One upright shaft joins a gearmotor below to a chain wheel above, at the driven end of a bottle conveyor. It turns at 19 rpm. Heights are from the underside of the conveyor's floor.

- Gearmotor: hollow shaft of 18 mm bore with a 6 mm keyway, from -49.5 down to -155. It must not load the bearings endwise.
- Bearings: two 6005, bore 25. The lower lies from -43 to -31 and holds the shaft in height; the upper lies from 110 to 122. The housing between them has a 40 mm bore, and the shaft goes in from above.
- A loose ring fills 122 to 125.
- Wheel: bore 25, with an 8 mm keyway, from 125 to 161.5. It must come off upward.
- Loads: 70 N m, and 110 at starting. The chain then pulls with 905 N at 149.

The area is hosed daily. We build 60 machines a year.

The shaft is stepped so that each neighbour goes on from its own end. It is turned from cold-drawn 304 bar: stainless because it stands in wet surroundings, and cold-drawn for the torque at starting. The lower bearing's seat and the motor's tail are one cut against the tailstock, so they run true together.

Between the bearings it is 30 thick, which gives both a 2.5 mm shoulder. A circlip groove under the lower one fixes the height. The bearing seats measure 25.01 for a tight fit. The wheel's seat is 24.96, so the upper bearing passes over it and the wheel comes off again.

The top ends 0.5 below the wheel's. A screw in its M8 thread therefore clamps wheel, ring and bearing down on the shoulder.

At the upper bearing the pull bends the shaft with 905 x 33 = 29,900 N mm, which is 19.5 MPa on 25 mm. The torque weighs more: at starting, 110,000 N mm twist the 17.97 mm tail with 97 MPa, which equals 167 MPa in tension, and the keyway adds about a tenth. Annealed 304 may yield at 190, so the bar is ordered cold-drawn, with a yield strength of at least 350 MPa.

The keyed tail, 17.97 thick, slides in the hollow shaft. The step above it lies at -48.5, 1 mm clear of that shaft's end. With no gap there, a motor that sits a little high presses on the bearings endwise, which it must not. Endwise load, and starting under load, are to be tested.

The model, in build123d:

```python
"""Drive shaft, turned from cold-drawn 304 bar with a yield strength of at least 350 MPa."""

import math
from build123d import *

X, Y, Z = Vector(1, 0, 0), Vector(0, 1, 0), Vector(0, 0, 1)
CUT = Mode.SUBTRACT


def at(point, way=Z, x=None):
    """The place whose z axis points along way, and whose x axis along x."""
    return Plane(Vector(point), x_dir=x or (Y if abs(Vector(way).X) > 0.9 else X), z_dir=way).location


def outline(points):
    """A face through corners (u, v) or (u, v, radius)."""
    corners, ends = [Vector(p[0], p[1]) for p in points], []
    for k, (p, here) in enumerate(zip(points, corners)):
        if len(p) < 3 or not p[2]:
            ends.append([here])
            continue
        back, ahead = (corners[k - 1] - here).normalized(), (corners[(k + 1) % len(points)] - here).normalized()
        half = math.acos(back.dot(ahead)) / 2
        leg = p[2] / math.tan(half)
        ends.append([here + back * leg, here + (back + ahead).normalized() * (p[2] / math.sin(half) - p[2]), here + ahead * leg])
    edges = []
    for before, this in zip(ends[-1:] + ends, ends):
        if (this[0] - before[-1]).length > 1e-6:
            edges.append(Edge.make_line(before[-1], this[0]))
        if len(this) == 3:
            edges.append(Edge.make_three_point_arc(*this))
    return Face(Wire(edges))


def rect(u0, u1, v0, v1, r=0):
    return [(u0, v0, r), (u1, v0, r), (u1, v1, r), (u0, v1, r)]


def prism(axis, points, a, b, mode=Mode.ADD):
    """An outline extruded from a to b along an axis. Its corners are (y, z) for X, (x, z) for Y and (x, y) for Z."""
    plane, way = {"X": (Plane.YZ, X), "Y": (Plane.XZ, Y), "Z": (Plane.XY, Z)}[axis]
    extrude(Pos(way * min(a, b)) * plane.location * outline(points), abs(b - a), dir=way, mode=mode)


def turned(points, mode=Mode.ADD, place=Location()):
    """A profile of corners (radius, z), revolved about the z axis of a place."""
    revolve(place * Plane.XZ.location * outline(points), Axis.Z.located(place), mode=mode)


def boss(points, way, d, length, mode=Mode.ADD):
    """Round bosses that rise from the points along way."""
    with Locations(*[at(p, way) for p in points]):
        Cylinder(d / 2, length, align=(Align.CENTER, Align.CENTER, Align.MIN), mode=mode)


def drill(points, way, d, depth):
    """Holes that go in at the points along way; tapped holes are drawn at the thread's diameter."""
    boss(points, way, d, depth, CUT)


CIRCLIPS = {20: (19, 1.3, 1.2, 2.6, 4, 3.6), 25: (23.9, 1.3, 1.2, 3, 4.4, 4.2), 47: (49.5, 1.85, 1.75, 4.4, 6.4, 7.3)}


def circlip_groove(d, z):
    """Under the face at z."""
    groove, wide = CIRCLIPS[d][:2]
    turned(rect(groove / 2, d - groove / 2, z - wide, z), CUT)


TRACK_TOP = 162
BLOCK_H = 50
BEARING, BEARING_ZS = (25, 47, 12), (110, -43)  # 6005; the upper one lies right under the wheel, and bears 1.2 times the chain's pull
TOWER_TOP = BEARING_ZS[0] + BEARING[2]
SHAFT_SEAT = BEARING[0] + 0.01
SHAFT_D = 30
WHEEL_Z, WHEEL_TOP, WHEEL_KEY, MOTOR_KEY = 125, TRACK_TOP - 0.5, (8, 7, 25), (6, 6, 50)
GEARHEAD = 104
GEARHEAD_BORE = 18


def key(size, floor, z, mode=Mode.ADD):
    """A parallel key, or its seat, on the +x side of a shaft along z."""
    w, h, length = size
    w -= 0.02 if mode == CUT else 0  # P9
    prism("X", rect(-w / 2, w / 2, z - length / 2, z + length / 2, w / 2), floor, floor + h, mode)


WHEEL_KEY_AT, MOTOR_KEY_AT = (BEARING[0] / 2 - 4, WHEEL_Z + 18), (GEARHEAD_BORE / 2 - 3.5, -100)
driven = True

seat, hub, top, low, shoulder = SHAFT_SEAT / 2, BEARING[0] / 2 - 0.02, WHEEL_TOP - 0.5, 1.5 - BLOCK_H, BEARING_ZS[1] + BEARING[2]
with BuildPart() as shaft:  # shaft seats 6005
    turned([(0, low), (seat - 0.5, low), (seat, low + 1.5), (seat, shoulder), (SHAFT_D / 2, shoulder), (SHAFT_D / 2, BEARING_ZS[0]), (seat, BEARING_ZS[0]),
            (seat, TOWER_TOP), (hub, TOWER_TOP + 1), (hub, top - 1), (hub - 1, top), (0, top)])
    circlip_groove(BEARING[0], BEARING_ZS[1])
    drill([(0, 0, top)], -Z, 8, 22)
    key(WHEEL_KEY, *WHEEL_KEY_AT, CUT)
    if driven:  # the keyed tail floats in the gear motor's hollow shaft, whose end stays 1 below the step
        r, tail = GEARHEAD_BORE / 2 - 0.015, -BLOCK_H - GEARHEAD + 20
        turned([(0, tail), (r - 1, tail), (r, tail + 1), (r, low), (0, low)])
        key(MOTOR_KEY, *MOTOR_KEY_AT, CUT)

result = shaft.part
```
